An owner fits a mower's blade motor to its deck by hand with this piece; the motor's front face is the datum. There it meets a 25 mm pilot 1 mm high and four M4 screws on a 36 mm circle, with 10.2 mm washers and 6.5 × 3.7 mm steel sleeves, and passes over a 24.6 mm coupler; the deck's seat, round a 62 mm opening, is 8 mm ahead, with two opposite hooks for lugs 3 mm thick, 17 degrees wide and reaching an 80 mm circle, and, 50 degrees from them, two bumps behind the seat, their inner faces sloping from 44.5 to 38 mm out, that block turning back. It must release with under 40 N of finger force, stay within a 120 mm circle, and bear 100 N of pull, 1 N m of twist and 29.5 N m of tipping; 20,000 a year, in wet grass.

Holding and releasing are both wanted from one piece, so the latch is moulded in. Acetal springs well, slides on the deck and takes up little water.

A dished floor, 3.7 mm thick, sits on the motor, and a 74 mm brim, 4 mm thick, lies on the deck's seat. Two lugs enter the hooks. Beside them the brim is cut back to 62.6 mm, which frees two curved arms. Each arm ends in a tab with a catch that points back behind a bump. The owner pinches that tab toward a rigid one, the catch moves inward, and the rigid tabs turn the motor. A pad on the arm stops after 1.9 mm, so a hard pinch can't overbend it.

The sleeves press into the floor and carry the screws' force, which would make plain acetal creep. The 25.2 mm hole fits the pilot and lets the coupler through. Thick tabs are hollowed from behind to 1.6 mm walls, against sink marks.

The part in build123d (millimetres):

```python
"""Flange."""

import math
from build123d import *

LEAD_IN = 0.4  # the mouths of the sleeves' seats are this much wider than the sleeves
PILOT_D = 25
MOUNT_PCD, MOUNT_COUNT, MOUNT_ANGLE = 36, 4, 45
LIMITER_D = 6.5
LIMITER_GRIP = 0.1
FLOOR_T = 3.7
RECESS_D, RECESS_DRAFT, RECESS_EDGE_R = 47.6, 5, 3
DISH_WALL, DISH_EDGE_R = 3.2, 2.5
FLOOR_R, ROOT_R = 0.5, 1  # inside corners of the recess, and of the brim and arms
BRIM_D, BRIM_BACK, BRIM_T = 74, 8, 4
PILOT_PLAY = 0.2
FLANGE_DRAFT, FLANGE_EDGE_R, LUG_EDGE_R, GRIP_EDGE_R = 1, 1.1, 0.5, 0.7
CORNER_MORE = 0.3  # a corner's radius over that of the edge which runs round it
LUG_D, LUG_FROM, LUG_TO, LUG_T = 80, 45, 62, 3
WAIST_D, WAIST_FROM = 62.6, -36  # the brim is cut back beside the arms
ARM_R, ARM_W, ARM_FROM, ARM_TO, ARM_H = 34.6, 3.5, -63, -0.5, 6.5  # a rib on a shelf as wide as the lugs
GRIP_ANGLE, GRIP_FROM, GRIP_TO, GRIP_W, GRIP_H = 20.5, 25.2, 46.2, 5.3, 14.5  # rigid tabs
TAB_ANGLE, TAB_SIDE, TAB_FROM, TAB_TO, TAB_H, TAB_EDGE_R = 11, -9.5, 34.6, 53.5, 12, 1.2  # tabs on the arms; the finger's side lies off their ray
RIGHT_TAB_W, LEFT_TAB_W = 4.3, 7.3
BLEND_R = 5  # from the shelf into the tab
CATCH_FOOT, CATCH_TIP, CATCH_H = 45.4, 39, 7  # each tab's catch points to the back
CATCH_T, CATCH_RAMP = 2.4, 1
CATCH_FLANK = TAB_SIDE + RIGHT_TAB_W  # the same on both tabs, so that the motor locks either way round
CORED_WALL, CORE_R = 1.6, 0.6  # the thick tabs are hollow from behind
STOP_X, STOP_FROM, STOP_TO = 33.2, -5, 1.4  # a flat pad inside each arm, which meets the waist at the end of the travel
UP = (Align.CENTER, Align.CENTER, Align.MIN)
OUTWARD = (Align.MIN, Align.CENTER)


def tan(degrees):
    return math.tan(math.radians(degrees))


def polar(radius, degrees):
    return radius * math.cos(math.radians(degrees)), radius * math.sin(math.radians(degrees))


def corners(sketch, *points):
    """The sketch's vertices nearest to these points."""
    return [sketch.vertices().sort_by_distance((*p, 0))[0] for p in points]


def section(points, radii=None):
    """A half section (radius, z) to revolve about z; radii rounds the corners of those numbers."""
    with BuildSketch() as half:
        Polygon(*points, align=None)
        for k, radius in (radii or {}).items():
            fillet(corners(half, points[k]), radius)
    return Plane.XZ * half.sketch


def sector(inner, outer, start, end):
    """Part of a ring, between two radii and two angles."""
    with BuildSketch() as ring:
        with BuildLine():
            for radius in (inner, outer):
                CenterArc((0, 0), radius, start, end - start)
            for angle in (start, end):
                Line(polar(inner, angle), polar(outer, angle))
        make_face()
    return ring.sketch


def drafted(outline, z, height, angle, edge_r=0):
    """An outline at z, drawn up (or down) with draft, its far edges rounded."""
    with BuildPart() as solid:
        extrude(Pos(0, 0, z) * outline, abs(height), dir=(0, 0, math.copysign(1, height)))
        draft(solid.faces().filter_by(Axis.Z, reverse=True), Plane.XY.offset(z), math.copysign(angle, height))
        if edge_r:
            fillet(solid.edges().group_by(Axis.Z)[-1 if height > 0 else 0], edge_r)
    return solid.part


def bar(start, end, width, corner_r, angle=0, offset=0):
    """A rounded rectangle along the ray at that angle."""
    with BuildSketch() as outline:
        with Locations(Rot(0, 0, angle) * Pos(start, offset)):
            RectangleRounded(end - start, width, corner_r, align=OUTWARD)
    return outline.sketch


def rounded_sector(inner, outer, start, end, corner_r):
    with BuildSketch() as outline:
        add(sector(inner, outer, start, end))
        fillet(outline.vertices(), corner_r)
    return outline.sketch


def flange_sides():
    return PolarLocations(0, 2)


def tab_cores(grow=0.0):
    """The pockets that hollow the thick tabs from behind, their walls moved out by grow."""
    wall, corner_r = CORED_WALL - grow, CORE_R + grow
    grip = bar(RECESS_D / 2 + DISH_WALL + CORED_WALL - grow, GRIP_TO - wall, GRIP_W - 2 * wall, corner_r, GRIP_ANGLE)
    near, far, beyond = CATCH_FLANK - grow, TAB_SIDE + LEFT_TAB_W - wall, CATCH_FOOT + CORE_R - grow
    with BuildSketch() as left:  # beside the catch, and beyond it
        add(bar(ARM_R + ARM_W - grow, TAB_TO - wall, far - near, corner_r, TAB_ANGLE + 180, (near + far) / 2))
        add(bar(beyond, TAB_TO - wall, LEFT_TAB_W - 2 * wall, corner_r, TAB_ANGLE + 180, TAB_SIDE + LEFT_TAB_W / 2))
    with BuildPart() as pockets:
        with flange_sides():
            add(drafted(grip, BRIM_BACK, GRIP_H - wall - CORE_R, FLANGE_DRAFT))
        add(drafted(left.sketch, BRIM_BACK, TAB_H - wall - CORE_R, FLANGE_DRAFT))
    return pockets.part


def catch():
    """A tooth behind a tab, not yet turned onto the tab's ray. Its ramp rides over a bump of the deck, and its square flank then stands behind the bump."""
    with BuildPart() as tooth:
        for z, reach, inset in ((BRIM_BACK, CATCH_FOOT, 0), (BRIM_BACK - CATCH_H, CATCH_TIP, CATCH_H * tan(FLANGE_DRAFT))):
            inner, front, back = TAB_FROM + TAB_EDGE_R + CORNER_MORE + inset, CATCH_FLANK - inset, CATCH_FLANK - CATCH_T + inset
            with BuildSketch(Plane.XY.offset(z)):
                Polygon((inner, back), (reach - CATCH_RAMP, back), (reach, front), (inner, front), align=None)
        loft()
    return tooth.part


def shelf_outline(corner_r):
    """An arm's shelf, which blends into its tab and ends inside it."""
    inside = RIGHT_TAB_W - 2 * CORNER_MORE
    with BuildSketch() as shelf:
        add(rounded_sector(ARM_R + 1, LUG_D / 2, ARM_FROM + 1, ARM_TO, corner_r))
        add(bar(ARM_R + 1, LUG_D / 2 + 1.5 * BLEND_R, inside, corner_r, TAB_ANGLE, TAB_SIDE + RIGHT_TAB_W / 2))
        fillet(corners(shelf, polar(LUG_D / 2, TAB_ANGLE + math.degrees(math.asin((TAB_SIDE + CORNER_MORE) / (LUG_D / 2))))), BLEND_R)
    return shelf.sketch


def mount_places():
    return PolarLocations(MOUNT_PCD / 2, MOUNT_COUNT, MOUNT_ANGLE)


front = BRIM_BACK + BRIM_T
corner_r, lug_r = FLANGE_EDGE_R + CORNER_MORE, LUG_EDGE_R + CORNER_MORE
with BuildSketch() as brim:
    Circle(BRIM_D / 2)
    with flange_sides():
        add(sector(WAIST_D / 2, LUG_D, WAIST_FROM, GRIP_ANGLE), mode=Mode.SUBTRACT)
    fillet(brim.vertices().filter_by(lambda v: math.hypot(v.X, v.Y) < WAIST_D / 2 + 1), ROOT_R)
    fillet(brim.vertices().filter_by(lambda v: math.hypot(v.X, v.Y) > BRIM_D / 2 - 0.01 and abs(v.Y) > 1), corner_r)
with BuildPart() as flange:
    add(drafted(brim.sketch, BRIM_BACK, BRIM_T, FLANGE_DRAFT, FLANGE_EDGE_R))
    dish = RECESS_D / 2 + DISH_WALL
    back = [(0, 0), (dish - FLOOR_T * tan(RECESS_DRAFT), 0), (dish + (BRIM_BACK - FLOOR_T) * tan(RECESS_DRAFT), BRIM_BACK), (dish + DISH_WALL, BRIM_BACK), (0, front)]
    revolve(section(back, {1: DISH_EDGE_R, 2: ROOT_R}), Axis.Z)
    mouth = RECESS_D / 2 + (front - FLOOR_T) * tan(RECESS_DRAFT)
    recess = [(0, FLOOR_T), (RECESS_D / 2, FLOOR_T), (mouth, front), (WAIST_D / 2, front), (WAIST_D / 2, front + 1), (0, front + 1)]
    revolve(section(recess, {1: FLOOR_R, 2: RECESS_EDGE_R}), Axis.Z, mode=Mode.SUBTRACT)
    with flange_sides():
        add(drafted(rounded_sector(ARM_R, LUG_D / 2, LUG_FROM, LUG_TO, lug_r), BRIM_BACK, LUG_T, FLANGE_DRAFT, LUG_EDGE_R))  # bayonet lug
        add(drafted(shelf_outline(lug_r), BRIM_BACK, LUG_T, FLANGE_DRAFT, LUG_EDGE_R))  # latch arm
        add(drafted(rounded_sector(ARM_R, ARM_R + ARM_W, ARM_FROM, ARM_TO + 1, corner_r), BRIM_BACK, ARM_H, FLANGE_DRAFT, FLANGE_EDGE_R))
        add(drafted(bar(STOP_X, ARM_R + ARM_W / 2, STOP_TO - STOP_FROM, lug_r, offset=(STOP_FROM + STOP_TO) / 2), BRIM_BACK, LUG_T, FLANGE_DRAFT))  # stop pad
        add(drafted(bar(GRIP_FROM, GRIP_TO, GRIP_W, GRIP_EDGE_R + CORNER_MORE, GRIP_ANGLE), BRIM_BACK, GRIP_H, FLANGE_DRAFT, GRIP_EDGE_R))
    for angle, width in ((TAB_ANGLE, RIGHT_TAB_W), (TAB_ANGLE + 180, LEFT_TAB_W)):
        add(drafted(bar(TAB_FROM, TAB_TO, width, TAB_EDGE_R + CORNER_MORE, angle, TAB_SIDE + width / 2), BRIM_BACK, TAB_H, FLANGE_DRAFT, TAB_EDGE_R))
        add(catch(), rotation=(0, 0, angle))
    add(tab_cores(), mode=Mode.SUBTRACT)
    pilot = (PILOT_D + PILOT_PLAY) / 2
    Cone(pilot, pilot + FLOOR_T * tan(FLANGE_DRAFT), FLOOR_T, align=UP, mode=Mode.SUBTRACT)
    with Locations((0, 0, FLOOR_T)), mount_places():
        CounterSinkHole((LIMITER_D - LIMITER_GRIP) / 2, LIMITER_D / 2 + LEAD_IN / 2, FLOOR_T, counter_sink_angle=60)  # seats of the steel sleeves

result = flange.part
```
